Design the front panel of a warehouse robot. It closes a window in a 3 mm plastic cover that is bowed to a radius of about 573 mm and leans back 3°. Heights are from the floor, angles from the middle of the bow, positive to the right as seen from in front.

- Window: 554 mm wide, from 90 to 242 mm up; corners 16 mm above, 4 mm below.
- Two light bars, 138 × 24 mm, at ±20.8°, 223 up.
- Obstacle sensor: 13.4 mm nose in the middle, 138 up; tapping screws of 2.9 mm, 70 to each side, seat 14 mm behind the middle of the face. Its infrared emitters shine through the panel.
- 22 mm stop button at 16.3°, 8 mm lamps at 22, 23.9 and 25.8°, all 141 up.
- The rear panel should have as much as possible in common with this one. It needs two charging contacts, 42 mm apart and 180 up, with their 4 mm heads at least 10 mm below the surface.
- Knocks from cartons; 3,000 fronts a year.

Polycarbonate takes knocks, and a dark grade can still pass infrared, so the emitters need no windows of their own. I injection mould the panel 3 mm thick, in the cover's own curve and flush with it.

It goes in from behind. The face leaves 0.5 mm all round, and a 2.5 mm flange reaches 4 mm past the window at the sides and 8 mm above and below, to be bonded to the cover's back.

The light openings, the 14 mm sensor hole and two screw bosses are moulded. So is the central recess, 84 by 42 mm and about 17 mm deep, with a thin rib between the places of the two contacts. The front doesn't need it, but it lets one tool make both ends. What differs is drilled afterwards: here the button's 22 mm hole and three of 8 mm, square to the bowed face.

The panel's edges, the light openings and the sensor hole widen by 1° toward the back, since walls dead straight along the mould's pull would scrape on the steel. This draft opens the gaps by less than 0.1 mm. The long edges follow the bow: the panel's ends lie 71 mm further back than its middle, and a plain taper over that depth would vary the gap above and below by 1.2 mm.

The recess and the bosses meet the panel's back with a radius of 1 mm, because a knock can start a crack in polycarbonate at a sharp corner. Every knock also passes through the step from the face to the flange on its way to the cover. Both inside corners of that step have 0.5 mm, which is all that the gap has room for.

The part in FreeCAD (millimetres):

```python
"""Front fascia, in its place on the robot: z is up from the floor, x = y = 0 is the robot's middle, and the front is toward -y."""

import math
import FreeCAD as App
import Part
from FreeCAD import Vector

SHELL_WALL = 3
SHELL_FOOT = 40
HALF_LENGTH, END_R = 453, 580
END_LEAN = math.tan(math.radians(3))
END_CENTRE = END_R - HALF_LENGTH
BOND = 0.1
FASCIA_W, FASCIA_Z0, FASCIA_Z1, FASCIA_R, SILL_R, FASCIA_GAP, FASCIA_FLANGE = 554, 90, 242, 16, 4, 0.5, 2.5
RECESS_W, RECESS_H, RECESS_Z, RECESS_FLOOR = 84, 42, 180, -429
EYE_Z, EYE_D, ARRAY_Y, ARRAY_SCREW_X = 138, 14, -434, 70
LIGHT_ANGLE = 20.8
LIGHT_L = 138
LIGHT_H = 24
LIGHT_Z = 223
BUTTON_ANGLE = 16.3
LAMP_ANGLES = (22, 23.9, 25.8)
PANEL_Z = 141
BUTTON_HOLE = 22
LAMP_HOLE = 8
DRAFT = 1.5
EDGE_DRAFT, BACK_R, STEP_R = 1, 1, 0.5
SIGNS = (1, -1)


def polar(r, angle):
    return r * math.cos(math.radians(angle)), r * math.sin(math.radians(angle))


def rounded_rectangle(w, l, r, y, z):
    """An upright outline w by l with corners r, centred on x = 0."""
    corners = []
    for i, (sx, sz) in enumerate(((1, 1), (-1, 1), (-1, -1), (1, -1))):
        centre = Vector(sx * (w / 2 - r), y, z + sz * (l / 2 - r))
        turns = [polar(r, 90 * i + a) for a in (0, 45, 90)]
        corners.append([centre + Vector(dx, 0, dz) for dx, dz in turns])
    edges = []
    for i, corner in enumerate(corners):
        edges.append(Part.Arc(*corner).toShape())
        edges.append(Part.LineSegment(corner[2], corners[(i + 1) % 4][0]).toShape())
    return Part.Wire(edges)


def pad(w, l, r, y0, y1, z, taper):
    """A block w by l at y0, with corners r, that leans in by taper on its way to y1."""
    lean = abs(y1 - y0) * math.tan(math.radians(taper))
    root = rounded_rectangle(w, l, r, y0, z)
    tip = rounded_rectangle(w - 2 * lean, l - 2 * lean, r - lean, y1, z)
    return Part.makeLoft([root, tip], True, True)


def boss(d, root, tip, x, z, draft=DRAFT):
    """A drafted boss along y, d across at the tip."""
    high = abs(tip - root)
    return Part.makeCone(d / 2 + high * math.tan(math.radians(draft)), d / 2, high, Vector(x, root, z), Vector(0, tip - root, 0))


def wall_radius(z, inset=0):
    return END_R - inset - (z - SHELL_FOOT) * END_LEAN


def end_band(outer, inner, z0=60, z1=270):
    """A layer of the bowed front wall, between two depths under its face."""
    points = [Vector(wall_radius(z, d), 0, z) for z, d in ((z0, inner), (z1, inner), (z1, outer), (z0, outer))]
    section = Part.Face(Part.makePolygon(points + points[:1]))
    band = section.revolve(Vector(0, 0, 0), Vector(0, 0, 1), 110)
    return band.rotated(Vector(0, 0, 0), Vector(0, 0, 1), -145).translated(Vector(0, END_CENTRE, 0))


def on_end(angle, z):
    """A placement on the front wall: x to the right, y up, z outward."""
    x, y = polar(1, angle - 90)
    r = wall_radius(z)
    x_dir, z_dir = Vector(-y, x, 0), Vector(x, y, END_LEAN).normalize()
    return App.Placement(Vector(r * x, END_CENTRE + r * y, z), App.Rotation(x_dir, z_dir.cross(x_dir), z_dir, "ZXY"))


def wall_hole(d, angle):
    """A cylinder through the front wall at panel height."""
    place = on_end(angle, PANEL_Z)
    return Part.makeCylinder(d / 2, 6, place.multVec(Vector(0, 0, -5)), place.Rotation.multVec(Vector(0, 0, 1)))


def round_corner(bow, corner, far, r):
    """Start, middle and end of the round between a bowed edge and the straight side from corner to far."""
    circle = Part.Circle(*bow)
    along = (far - corner).normalize()
    inward = bow[1] - corner
    inward = (inward - along * inward.dot(along)).normalize()
    q = corner + inward * r - circle.Center
    b = q.dot(along)
    t = -b - math.sqrt(b * b - q.dot(q) + (circle.Radius - r) ** 2)
    centre = corner + inward * r + along * t
    on_bow = circle.Center + (centre - circle.Center) * (circle.Radius / (circle.Radius - r))
    on_side = centre - inward * r
    middle = centre + (on_bow + on_side - centre * 2).normalize() * r
    return on_bow, middle, on_side


def through_wall(x0, x1, z0, z1, low_r, high_r, depth):
    """A block through the front wall that widens toward the back. Its long edges follow the bow, so that it has its size at one depth under the face all along."""
    sections = []
    for y in (-350, -460):
        def grow(x, z):
            return math.tan(math.radians(EDGE_DRAFT)) * (y - END_CENTRE + math.sqrt(wall_radius(z, depth) ** 2 - x * x))

        low, high = [
            [Vector(x + side * grow(x, z), y, z + up * grow(x, z)) for x, side in ((x0, -1), ((x0 + x1) / 2, 0), (x1, 1))]
            for z, up in ((z0, -1), (z1, 1))
        ]
        low_left = round_corner(low, low[0], high[0], low_r)
        low_right = round_corner(low, low[2], high[2], low_r)
        high_left = round_corner(high, high[0], low[0], high_r)
        high_right = round_corner(high, high[2], low[2], high_r)
        curves = [
            Part.Arc(*high_right[::-1]),
            Part.Arc(high_right[0], high[1], high_left[0]),
            Part.Arc(*high_left),
            Part.LineSegment(high_left[2], low_left[2]),
            Part.Arc(*low_left[::-1]),
            Part.Arc(low_left[0], low[1], low_right[0]),
            Part.Arc(*low_right),
            Part.LineSegment(low_right[2], high_right[2]),
        ]
        sections.append(Part.Wire([c.toShape() for c in curves]))
    return Part.makeLoft(sections, True, True)


def window(grow_x, grow_z):
    """The fascia's outline, drawn through the front wall: round at the top, nearly square at the bottom."""
    x = FASCIA_W / 2 + grow_x
    return through_wall(-x, x, FASCIA_Z0 - grow_z, FASCIA_Z1 + grow_z, SILL_R + grow_x, FASCIA_R + grow_x, SHELL_WALL)


def surface(shape, z, depth):
    """The face of a shape at a height and a depth under the front, on the middle line."""
    point = Part.Vertex(Vector(0, END_CENTRE - wall_radius(z, depth), z))
    return min(shape.Faces, key=lambda f: f.distToShape(point)[0])


def inner_edges(face):
    """The edges where other features stand on a face."""
    outer = face.OuterWire
    return [edge for wire in face.Wires if not wire.isSame(outer) for edge in wire.Edges]


def fascia_moulding():
    back = SHELL_WALL + BOND + FASCIA_FLANGE
    face, room = window(-FASCIA_GAP, -FASCIA_GAP), window(-FASCIA_GAP - 2.5, -FASCIA_GAP - 2.5)
    light = on_end(LIGHT_ANGLE, LIGHT_Z)
    x0, x1 = (light.multVec(Vector(s * LIGHT_L / 2, 0, z)).x for s, z in ((-1, -7.5), (1, -4)))

    # the face ends inside the flange, which closes the back
    p = end_band(0, SHELL_WALL + 1).common(face)
    p = p.fuse(end_band(SHELL_WALL + BOND, back).common(window(4, 8)))
    p = p.cut(end_band(SHELL_WALL, back + 1).common(room))
    # both inside corners of the step from the face to the flange
    p = p.makeFillet(STEP_R, inner_edges(surface(p, FASCIA_Z1 + 4, SHELL_WALL + BOND)) + surface(p, FASCIA_Z0 + 20, SHELL_WALL).Edges)

    behind = pad(RECESS_W + 6, RECESS_H + 6, 8, -448, RECESS_FLOOR + 3, RECESS_Z, 3)
    behind = behind.multiFuse([boss(6.5, -448, ARRAY_Y, s * ARRAY_SCREW_X, EYE_Z) for s in SIGNS])
    p = p.fuse(behind.common(end_band(1, 40)))
    p = p.makeFillet(BACK_R, inner_edges(surface(p, FASCIA_Z0 + 20, SHELL_WALL)))  # the roots of the recess and the bosses

    for left, right in ((x0 - 0.3, x1 + 0.3), (-x1 - 0.3, 0.3 - x0)):  # light openings
        p = p.cut(through_wall(left, right, LIGHT_Z - LIGHT_H / 2 - 0.4, LIGHT_Z + LIGHT_H / 2 + 0.4, 5, 5, 0))
    p = p.cut(pad(RECESS_W, RECESS_H, 5, -448, RECESS_FLOOR, RECESS_Z, 3))
    p = p.fuse(pad(2.5, RECESS_H - 8, 1, RECESS_FLOOR, -439, RECESS_Z, 1.5))
    p = p.cut(boss(EYE_D, -430, -449, 0, EYE_Z, EDGE_DRAFT))
    for s in SIGNS:
        p = p.cut(Part.makeCylinder(2.4 / 2, 7, Vector(s * ARRAY_SCREW_X, ARRAY_Y, EYE_Z), Vector(0, -1, 0)))
    return p


p = fascia_moulding()
p = p.cut(wall_hole(BUTTON_HOLE, BUTTON_ANGLE))
for angle in LAMP_ANGLES:
    p = p.cut(wall_hole(LAMP_HOLE, angle))

result = p
Part.show(result)
```
